A gear motor needs its output shaft: 36 rpm, both ways, 0.49 N m rated and 1.8 N m when blocked. Heights run from the lower end of the lower bush. Two oil-filled bushes, 6 mm bore, span 0 to 6 and 18.4 to 24.4 mm. A gear, slid on from below, occupies 6.3 to 13.5 mm; its bore is 7.5 mm with two flats 6.3 mm apart. A 0.3 mm shim lies against each bush, and the shaft should have about 0.3 mm of end play. The buyer's plate lies at 25.2 mm and may be 2 mm thick. Beyond it the coupling needs at least 10 mm of a 6 mm D, 5.4 mm across, and an M3 screw in the end. Production is 50,000 a year.

Both ends run in bushes and the middle drives a gear, so I turn the shaft from C45 bar, induction harden the journals and grind them with the gear seat. The journals are 5.97 mm, which gives 0.03 mm of play.

The gear seat is 7.4 mm across with flats 6.2 mm apart. The flats carry the torque and are still wider than the journal, so the gear slides over the foot. A 9 mm collar stops the gear at 13.5 mm and ends at 17.8 mm, which leaves room for the upper shim and 0.3 mm of end play.

The top is at 38.7 mm with a 12 mm flat, so 11.5 mm remains beyond a 2 mm plate. The M3 thread, 12 mm deep, makes this the weakest section, with 0.9 mm of metal under the flat. Taken as a 4.8 mm tube with a 3 mm hole, it sees 98 MPa in shear at 1.8 N m.

The part in CadQuery (millimetres):

```python
"""Output shaft. z = 0 lies 1.7 mm above the lower end of the lower bush, where the brief's heights start."""

from math import radians, tan
import cadquery as cq

HOUSING_H, COVER_T = 19.5, 2
FLOOR = 1.5
LEAD_IN = 0.3
M3_DRILL = 2.5
UNDER_HUB_H = 1.7
INNER_HUB_H = 0.8
OUTPUT_W = 6
POST_TOP = 5.8  # underside of the gear's teeth
OUTPUT_Z = POST_TOP
END_PLAY = 0.3
SHAFT_D, SHAFT_PLAY, SHAFT_OUT = 6, 0.03, 15.5
FLAT_ACROSS = 5.4
FLAT_L = 12
END_THREAD, END_THREAD_DEPTH, END_DRILL_DEPTH, END_SINK = 3, 12, 13.5, 3.6
BUSH_FLANGE_T = 2
SHIM_T = 0.3
COLLAR_D = 9
GEAR_BORE, GEAR_FLATS, GEAR_PLAY = 7.5, 6.3, 0.1  # two flats carry the torque, and retaining compound fills the play
LOWER_SHIM_Z = FLOOR + INNER_HUB_H + BUSH_FLANGE_T
GEAR_HUB_Z = LOWER_SHIM_Z + SHIM_T
SEAT_Z, COLLAR_Z = GEAR_HUB_Z + 0.2, OUTPUT_Z + OUTPUT_W
COLLAR_TOP = HOUSING_H - INNER_HUB_H - BUSH_FLANGE_T - SHIM_T - END_PLAY
SHAFT_FOOT, SHAFT_TOP = END_PLAY - UNDER_HUB_H, HOUSING_H + COVER_T + SHAFT_OUT


def slope(angle):
    return tan(radians(angle))


def turned(*corners):
    """A half section for revolving about Z, from (diameter, z) corners."""
    return cq.Workplane("XZ").polyline([(d / 2, z) for d, z in corners]).close()


def drilled(d, top, depth):
    """The corners that end a hole's section in a 118 degree drill point."""
    return [(d, top - depth), (0, top - depth - d / 2 / slope(59))]


def output_shaft_corners():
    """(diameter, z) along the turned outside, from the foot up."""
    journal, seat = SHAFT_D - SHAFT_PLAY, GEAR_BORE - GEAR_PLAY
    return [(journal - 2 * LEAD_IN, SHAFT_FOOT), (journal, SHAFT_FOOT + LEAD_IN), (journal, SEAT_Z), (seat - 2 * LEAD_IN, SEAT_Z), (seat, SEAT_Z + LEAD_IN), (seat, COLLAR_Z),
            (COLLAR_D, COLLAR_Z), (COLLAR_D, COLLAR_TOP), (journal, COLLAR_TOP), (journal, SHAFT_TOP - LEAD_IN), (journal - 2 * LEAD_IN, SHAFT_TOP)]


tap_end = SHAFT_TOP - END_THREAD_DEPTH
shaft = turned((0, SHAFT_FOOT), *output_shaft_corners(), (END_SINK, SHAFT_TOP), (END_THREAD, SHAFT_TOP - (END_SINK - END_THREAD) / 2),
               (END_THREAD, tap_end), (M3_DRILL, tap_end), *drilled(M3_DRILL, SHAFT_TOP, END_DRILL_DEPTH)).revolve(360, (0, 0, 0), (0, 1, 0))

end_flat = (
    cq.Workplane("XY", origin=(FLAT_ACROSS - SHAFT_D / 2, 0, SHAFT_TOP - FLAT_L))
    .box(SHAFT_D, SHAFT_D, FLAT_L, centered=(False, True, False))
)

# the gear's flats
flat_x = (GEAR_FLATS - GEAR_PLAY) / 2 + SHAFT_D / 2
gear_flats = (
    cq.Workplane("XY", origin=(0, 0, SEAT_Z))
    .pushPoints([(flat_x, 0), (-flat_x, 0)])
    .rect(SHAFT_D, COLLAR_D)
    .extrude(COLLAR_Z - SEAT_Z)
)

result = shaft.cut(end_flat).cut(gear_flats)
```
